Flat-based electronic modules, 110 x 70 mm and 15 to 40 mm high, are set down by hand on this nest, up to 2 mm out of place, and must stay put while a needle lays adhesive on them. The nest stands on a moving table with M6 threads on a 50 mm grid; from the table's centre the grid lines nearest are at ±25 mm both ways, the module's centre should come 16 mm to the right, and the needle's tip can go no lower than 48 mm above the table. A 10 mm vacuum hose with a G1/8 fitting arrives from the right, a 4 mm sensing tube with an M5 fitting leaves on the left, and about 0.5 bar of vacuum is available; the machine accelerates at up to 1 g, and 60 nests are needed a year.

The module has no fixed place, so pins are no help; vacuum under its flat base is. I mill the nest from aluminium, 126 x 90 mm, which supports the whole module even when it lies 2 mm off. At 45 mm high its top is 3 mm below the needle's lowest point.

A pocket 100 x 30 mm and 1 mm deep spreads the vacuum. At 0.5 bar it holds with 2,900 mm² x 0.05 N/mm² = 145 N. The module still overlaps the pocket by 3 mm at the worse end.

Three 2.5 mm holes lead down to one gallery, drilled from both ends 26 mm up. The wide bore on the right feeds the vacuum. The narrow one on the left carries the sensing tube, so a missing part shows. Four M6 screws reach the table's grid. They stand outside the pocket, with heads sunk 20 mm, and do not leak into it.

CAD program (CadQuery, mm):

```python
"""Nest. Holds the workpiece by vacuum: the hose comes in on the right, the sensing tube leaves on the left.

Origin under the nest's middle, on the table's top and 16 mm to the right of the table's centre.
"""

import math
import cadquery as cq

CLEAR = {3: 3.4, 4: 4.5, 5: 5.5, 6: 6.6, 8: 9}
COUNTERBORE = {3: 6.1, 4: 7.6, 5: 9.5, 6: 11, 8: 14.5}
G18 = 9.728
G18_DRILL = 8.8
NEST, NEST_X, NEST_SCREWS, NEST_PORT_Z, NEST_GALLERY = (126, 90, 45), 16, ((-25, 25), (-25, 25)), 26, 4.2
NEST_POCKET = (100, 30, 1)
NEST_SUCTION = (-30, 0, 30)


def grid(us, vs):
    return [(u, v) for u in us for v in vs]


def shifted(points, du, dv=0):
    return [(u + du, v + dv) for u, v in points]


width, _, height = NEST
bore = width - 26
port = (
    cq.Workplane("XZ", origin=(width / 2, 0, NEST_PORT_Z))
    .polyline([
        (0, 0),
        (0, G18 / 2),
        (-10, G18 / 2),
        (-10, G18_DRILL / 2),
        (-bore, G18_DRILL / 2),
        (-bore - G18_DRILL / 2 / math.tan(math.radians(70)), 0),
    ])
    .close()
    .revolve(360, (0, 0), (1, 0))
)

nest = (
    cq.Workplane("XY")
    .box(*NEST, centered=(True, True, False))
    .faces(">Z").workplane(origin=(0, 0, height))
    .placeSketch(cq.Sketch().rect(*NEST_POCKET[:2]).vertices().fillet(10))
    .cutBlind(-NEST_POCKET[2])
    .cut(port)
    .faces("<X").workplane(origin=(-width / 2, 0, NEST_PORT_Z))
    .cboreHole(NEST_GALLERY, 5, 8, 28)
    .faces(">Z").workplane(origin=(0, 0, height))
    .pushPoints(grid(NEST_SUCTION, [0]))
    .hole(2.5, height - NEST_PORT_Z)
    .faces(">Z").workplane(origin=(0, 0, height))
    .pushPoints(shifted(grid(*NEST_SCREWS), -NEST_X))
    .cboreHole(CLEAR[6], COUNTERBORE[6], 20)
)

result = nest
```
